- Main bar of a toy robot's leg; it carries the thigh and shin shells and swings ±10°.
- Datum: the ankle pivot, a 3 mm steel pin. The hip pivot is a 5.45 mm steel journal, 115 mm above. Both leave 8.4 mm along the pin.
- Shell bosses of 5.5 mm come from both sides at 22, 49, 71 and 88 mm up. Their ends stand 4 mm apart, with a 2.6 mm screw through each pair.
- A parallel bar swings 14 mm in front; stay within 8 mm of the centreline.
- A fixed post, 6.7 mm across at the bar's mid-plane, 7 mm in front of the ankle and 11 mm below it, must stop the swing at 10° when the bar leans back. The parallel bar's tail stops it the other way.
- Load: 0.46 N m sideways bending.
- Slack at the pivots makes the robot nod: 0.05 mm at most.
- 100,000 a year.

Sideways bending governs, so the bar uses nearly all the 8.4 mm along the pins. It is 8 mm deep and 10 mm wide, with 2 mm flanges and a 2.4 mm web. This H section has about 43 mm³ against bending: 460 / 43 = 11 MPa, low for PA6-GF30. The pockets also avoid a thick moulding.

The bar stays solid round each screw. Counterbores of 5.7 mm leave a 4 mm floor, which the bosses clamp. The 0.2 mm of play takes up moulding scatter between holes.

Moulding alone will not hold 0.05 mm at the pivots, so both eyes are reamed, to 3.03 and 5.48 mm, each ±0.01 mm. With pin and journal also within ±0.01 mm, the slack stays between 0.01 and 0.05 mm. Eyes of 3.05 and 5.5 mm would use up the whole 0.05 mm and leave nothing for tolerance. The bar is conditioned before it is reamed, because PA6 swells as it takes up moisture.

Below the ankle a 4 mm thick tail reaches 12.5 mm down. Its flank is angled to lie against the post at 10°. The tail is symmetrical, so the bar fits either way round, in either leg.

CAD program (CadQuery, mm):

```python
"""Leg link. Carries thigh and shin, whose bosses it takes in its counterbores.
y runs up from the floor, so the ankle pivot is at y = 57; z runs along the pins. The stay is the parallel bar."""

from math import asin, atan, atan2, cos, degrees, hypot, radians, sin, tan
import cadquery as cq

DRAFT = 0.7
SLOPE = tan(radians(DRAFT))
PLAY = 0.2  # between moulded pieces

HIP_Y, ANKLE_Y, LINK_X = 172, 57, 14  # the leg's link stands LINK_X behind its stay
HIP_SWING = 10
THROUGH = 2.8
BOSS = 5.5
EYE_WIDE = 8
POST_D = 6.5
CHAMBER = 7.9
STOP_POST = (LINK_X / 2, 46)  # between the tails of link and stay
BAR_WIDE, BAR_FLANGE, BAR_WEB, LINK_THICK, TAIL_WIDE, TAIL = 10, 2, 2.4, 4, 9, 12.5
PIVOT_D, HIP_EYE, EYE_PLAY = 3, 5.48, 0.03  # the eyes of the bars are reamed, to ±0.01


def polar(r, angle, about=(0, 0)):
    return about[0] + r * cos(radians(angle)), about[1] + r * sin(radians(angle))


def tail_tip(wide):
    """Half the width of a bar's tail at its end: its flank meets the stop post at the end of the swing."""
    x, y = polar(hypot(LINK_X / 2, ANKLE_Y - STOP_POST[1]), degrees(atan2(STOP_POST[1] - ANKLE_Y, LINK_X / 2)) - HIP_SWING, (-wide / 2, 0))
    return wide / 2 + TAIL * tan(atan2(x, -y) - asin((POST_D / 2 + CHAMBER * SLOPE) / hypot(x, y)))


def rounded(wide, high, r):
    return cq.Sketch().rect(wide, high).vertices().fillet(r)


screws = [79, 106, 128, 145]
half, deep = BAR_WIDE / 2, EYE_WIDE / 2
tip = tail_tip(TAIL_WIDE)

# the half above z = 0: the thin bar with its tail
outline = (
    cq.Sketch()
    .polygon([
        (tip, ANKLE_Y - TAIL),
        (TAIL_WIDE / 2, ANKLE_Y),
        (TAIL_WIDE / 2, HIP_Y),
        (-TAIL_WIDE / 2, HIP_Y),
        (-TAIL_WIDE / 2, ANKLE_Y),
        (-tip, ANKLE_Y - TAIL),
        (tip, ANKLE_Y - TAIL),
    ])
    .vertices("<Y").fillet(0.8)
    .reset()
    .vertices(">Y").fillet(TAIL_WIDE / 2 - 1)
    .reset()
)
tail = (
    cq.Workplane("XY")
    .placeSketch(outline)
    .extrude(LINK_THICK / 2, taper=degrees(atan(0.04 / (LINK_THICK / 2))))
)

# its deep H section takes what pushes the foot sideways
link = (
    cq.Workplane("XY", origin=(0, (ANKLE_Y + HIP_Y) / 2, 0))
    .placeSketch(rounded(BAR_WIDE, HIP_Y - ANKLE_Y + BAR_WIDE, half - 0.2))
    .extrude(deep, taper=degrees(atan(0.06 / deep)))
    .union(tail)
)
for a, b in zip([ANKLE_Y, *screws], [*screws, HIP_Y]):
    pocket = (
        cq.Workplane("XY", origin=(0, (a + b) / 2, BAR_WEB / 2))
        .placeSketch(rounded(BAR_WIDE - 2 * BAR_FLANGE, b - a - 10, 1))
        .extrude(deep + 1 - BAR_WEB / 2, taper=-1)
    )
    link = link.cut(pocket)

# counterbores for the bosses
for y in screws:
    counterbore = (
        cq.Workplane("XY", origin=(0, y, LINK_THICK / 2))
        .circle((BOSS + PLAY) / 2)
        .extrude(5 - LINK_THICK / 2, taper=-2)
    )
    link = link.cut(counterbore)

# both halves, then the screw holes and the eyes
result = (
    link.mirror("XY", union=True)
    .copyWorkplane(cq.Workplane("XY", origin=(0, 0, deep)))
    .pushPoints([(0, y) for y in screws])
    .hole(THROUGH)
    .pushPoints([(0, ANKLE_Y)])
    .hole(PIVOT_D + EYE_PLAY)
    .pushPoints([(0, HIP_Y)])
    .hole(HIP_EYE)
)
```
